- Function: turns with a servo motor's shaft and is clamped between two steel faces to hold at least 30 N m with power off.
- Clamping force: 1,280 N from springs.
- Datum: the armature's face is z = 0, the fixed plate's face is z = 8. The thickness between them must keep within 0.03, as it sets the release gap of 0.3.
- Drive: a steel hub 42 square with 6 mm corner radii, from z = -5 to 17. The disc must slide on it by itself when released.
- The armature has a 57 bore and the plate a 64 bore. Three fixed spacers stand outside radius 58.
- Speed: up to 1,800 rpm, released. It holds a standing shaft and isn't meant for stopping.
- The hub is pushed in after the brake has been assembled.
- Make 5,000 a year.

Holding torque wants the friction faces as far out as the spacers allow. The linings run from 80 to 112 across, which leaves 2 mm to the spacers. With a friction of 0.35 they hold 2 x 0.35 x 1,280 N x 0.048 m = 43 N m; at 0.28 they still hold 34.

I make the whole disc from a fibre-filled phenolic friction compound, pressed hot from a weighed charge. Linings bonded to a steel plate would add a joint that can fail. Pressing alone won't hold 0.03, so both linings are faced afterwards. They stand 1.5 proud of the 5 mm web, so only they need cutting.

The square hole is 42.3, and its 0.3 of play lets the disc float free on the hub. Its edges are chamfered by 0.8 on both sides to guide the hub in. That leaves 3.4 mm of straight height to carry the torque at the corners, so wear there is to be tested.

The model, in FreeCAD:

```python
"""Friction disc. stock: what the moulding has on each lining before it is faced."""

import FreeCAD as App
import Part
from FreeCAD import Vector

DISC_T = 8
DISC_D, LINING_BORE, LINING_T = 112, 80, 1.5
HUB_AF = 42


def turned(profile, at=(0, 0)):
    """Revolves a profile of (radius, z) about Z, or about a parallel through at."""
    points = [Vector(at[0] + x, at[1], z) for x, z in profile]
    section = Part.Face(Part.makePolygon(points + points[:1]))
    return section.revolve(Vector(*at, 0), Vector(0, 0, 1), 360)


LEAD_IN = 0.8


def hub_outline(play=0.0):
    half = (HUB_AF + play) / 2
    c = half - 6
    side = Part.makeLine(Vector(half, -c, 0), Vector(half, c, 0))
    corner = Part.makeCircle(6, Vector(c, c, 0), Vector(0, 0, 1), 0, 90)
    edges = []
    for angle in (0, 90, 180, 270):
        edges += [e.rotated(Vector(0, 0, 0), Vector(0, 0, 1), angle) for e in (side, corner)]
    return Part.Face(Part.Wire(edges))


stock = 0

r, web, low, high = LINING_BORE / 2, DISC_T - LINING_T, -stock, DISC_T + stock
disc = turned([(0, LINING_T), (r - LINING_T, LINING_T), (r + stock, low), (DISC_D / 2 - 0.2, low), (DISC_D / 2, high), (r + stock, high), (r - LINING_T, web), (0, web)])
disc = disc.cut(hub_outline(0.3).extrude(Vector(0, 0, DISC_T)))
hub_edges = [e for e in disc.Edges if e.BoundBox.ZLength < 0.01 and e.BoundBox.XMax < HUB_AF / 2 + 1]
disc = disc.makeChamfer(LEAD_IN, hub_edges)

result = disc
Part.show(result)
```
